Design the shaft that carries and turns one wheel of a robot mower. It passes 6 N m at the peak, with 120 N across the wheel seat at x 135. All x are from the mower's middle.

- Oiled bush, 8 bore: x 53.7 to 61.7. It must take no end thrust.
- Output gear, 10 H7 bore, 6.35 wide, with a 3 x 3 x 10 key: x 67.5 to 73.85. It is pressed on from the inner end, into mesh with a pinion that is already in place, with teeth from x 64.5 to 74.5.
- Ball bearing, 12 bore: x 104.5 to 110.5. It locates the shaft both ways.
- Rubber lip seal for a 17 mm shaft: x 115 to 121. Bearing and seal are already in the cover when the shaft goes in, from outside.
- Wheel: 16 mm seat, x 122.5 to 148, with four ribs 8.6 wide from x 126 on; then a clip neck of 10 and a tip of 12, ending at 158.5.

Grit and water reach the seal. Quantity: 50,000 a year.

Since the shaft enters from outside, its diameters step down toward the inner end, and nothing is ever pressed over the seal's track. A cone from 14.5 to 17 mm opens the lips on the way in.

The shaft is of stainless steel X46Cr13, with its track induction hardened and ground against grit. C45 turns more easily, costs less and can be hardened in the same way. But it rusts, and water reaches the seal: a pitted track wears the lips until they leak. Where X46Cr13 stays soft it resists rust less, so the wheel's seat may stain, but no lip runs there. At the gear the key leaves at least an 8.2 mm round core: 16 x 6 N m / (π x 8.2³) = 55 MPa of shear, well within this steel even where it is soft.

The bearing sits between a 14.5 mm shoulder and a circlip groove. At the bush the shoulder lies at x 62.5, 0.8 mm clear, so the bearing takes all thrust.

The gear's seat is 10.032 mm for a press fit, and a 9.8 mm pilot before it lets the gear slide on and find its mesh first. Four milled notches leave the wheel's ribs. The tip has a 3 mm radius, and centre holes in both ends serve the grinding.

The model, in build123d:

```python
"""Wheel shaft, of stainless steel X46Cr13. z from its inner end. Four notches leave the ribs that drive the wheel; the wheel's clip grips the neck."""

import math
from build123d import *

ON_BASE = (Align.CENTER, Align.CENTER, Align.MIN)
LEAD_IN = 0.4


def slope(degrees):
    return math.tan(math.radians(degrees))


JOURNAL_PLAY = 0.04
OUTPUT_X, OUTPUT_FACE = 67.5, 6.35  # its teeth are 3 deep in mesh before its bore meets the press seat
KEY_W = 3
KEY_LONG = 10
KEYSEAT_DEEP = 1.8
SHAFT_X = 53.5
JOURNAL_D = 8
JOURNAL_TO = 62.5
PILOT_D, SEAT_D, WAIST_D, STOP_D = 9.8, 10, 11.8, 14.5
GEAR_SEAT = SEAT_D + 0.032  # s6 in the output gear's H7 bore: the press keeps the gear against its shoulder
CLIP_GROOVE = 11.5
CLIP_SLOT = 1.1
CLIP_LAND = 3
BEARING_X, BEARING = 104.5, (12, 24, 6)  # 6901, between a shoulder and a circlip on the shaft and in the cover
BEARING_END = BEARING_X + BEARING[2]
BEARING_JOURNAL = BEARING[0] + 0.006
SEAL = (17, 26, 6)
TRACK_FROM, TRACK_LEAD = 115.5, 3  # the hardened track, and the cone that opens the lips
SPLINE_D, SPLINE_FROM, SPLINE_TO, RIB_W = 16, 122.5, 148, 8.6
NOTCH_R, NOTCH_FROM = 3.175, 126  # the notches run out on the cutter's radius
NECK_D, NECK_TO, TIP_D, TIP_X, TIP_R = 10, 153, 12, 158.5, 3
CENTRE_D, CENTRE_ANGLE = 3, 60  # centre holes


def section(points):
    """Half a section (r, z) of a round piece, to revolve about z."""
    with BuildSketch(Plane.XZ) as sketch:
        Polygon(*points, align=None)
    return sketch.sketch


SHAFT_STEPS = [
    (JOURNAL_D - JOURNAL_PLAY - 2 * LEAD_IN, SHAFT_X), (JOURNAL_D - JOURNAL_PLAY, SHAFT_X + LEAD_IN), (JOURNAL_D - JOURNAL_PLAY, JOURNAL_TO),
    (PILOT_D - 2 * LEAD_IN, JOURNAL_TO), (PILOT_D, JOURNAL_TO + LEAD_IN), (PILOT_D, OUTPUT_X - LEAD_IN),
    (GEAR_SEAT, OUTPUT_X), (GEAR_SEAT, OUTPUT_X + OUTPUT_FACE), (WAIST_D, OUTPUT_X + OUTPUT_FACE), (WAIST_D, BEARING_X - CLIP_LAND - LEAD_IN),
    (BEARING_JOURNAL, BEARING_X - CLIP_LAND), (BEARING_JOURNAL, BEARING_END), (STOP_D, BEARING_END), (STOP_D, TRACK_FROM - TRACK_LEAD),
    (SEAL[0], TRACK_FROM), (SEAL[0], SPLINE_FROM - 1), (SPLINE_D, SPLINE_FROM), (SPLINE_D, SPLINE_TO - LEAD_IN),
    (SPLINE_D - 2 * LEAD_IN, SPLINE_TO), (NECK_D, SPLINE_TO), (NECK_D, NECK_TO - 1), (TIP_D, NECK_TO), (TIP_D, TIP_X)]
KEY_X = OUTPUT_X + OUTPUT_FACE / 2

long = TIP_X - SHAFT_X
centre = CENTRE_D / 2 / slope(CENTRE_ANGLE / 2)
steps = [(d / 2, x - SHAFT_X) for d, x in SHAFT_STEPS]
with BuildPart() as shaft:
    revolve(section([(0, centre), (CENTRE_D / 2, 0), *steps, (CENTRE_D / 2, long), (0, long - centre)]), Axis.Z)
    fillet(shaft.edges().group_by(Axis.Z)[-1].sort_by(SortBy.RADIUS)[-1], TIP_R)
    with Locations((0, 0, BEARING_X - CLIP_SLOT - SHAFT_X)):
        Cylinder(SEAT_D, CLIP_SLOT, align=ON_BASE, mode=Mode.SUBTRACT)
        Cylinder(CLIP_GROOVE / 2, CLIP_SLOT, align=ON_BASE)
    for way in (1, -1):
        with BuildSketch(Plane.YZ.offset(way * RIB_W / 2)):
            with Locations((0, (NOTCH_FROM + TIP_X) / 2 - SHAFT_X)), GridLocations(RIB_W + 2 * NOTCH_R, 0, 2, 1):
                SlotCenterToCenter(TIP_X - NOTCH_FROM, 2 * NOTCH_R, rotation=90)
        extrude(amount=way * SPLINE_D, mode=Mode.SUBTRACT)
    with BuildSketch(Plane.YZ.offset(SEAT_D / 2 - KEYSEAT_DEEP)), Locations((0, KEY_X - SHAFT_X)):
        SlotOverall(KEY_LONG, KEY_W, rotation=90)
    extrude(amount=SEAT_D, mode=Mode.SUBTRACT)

result = shaft.part
```
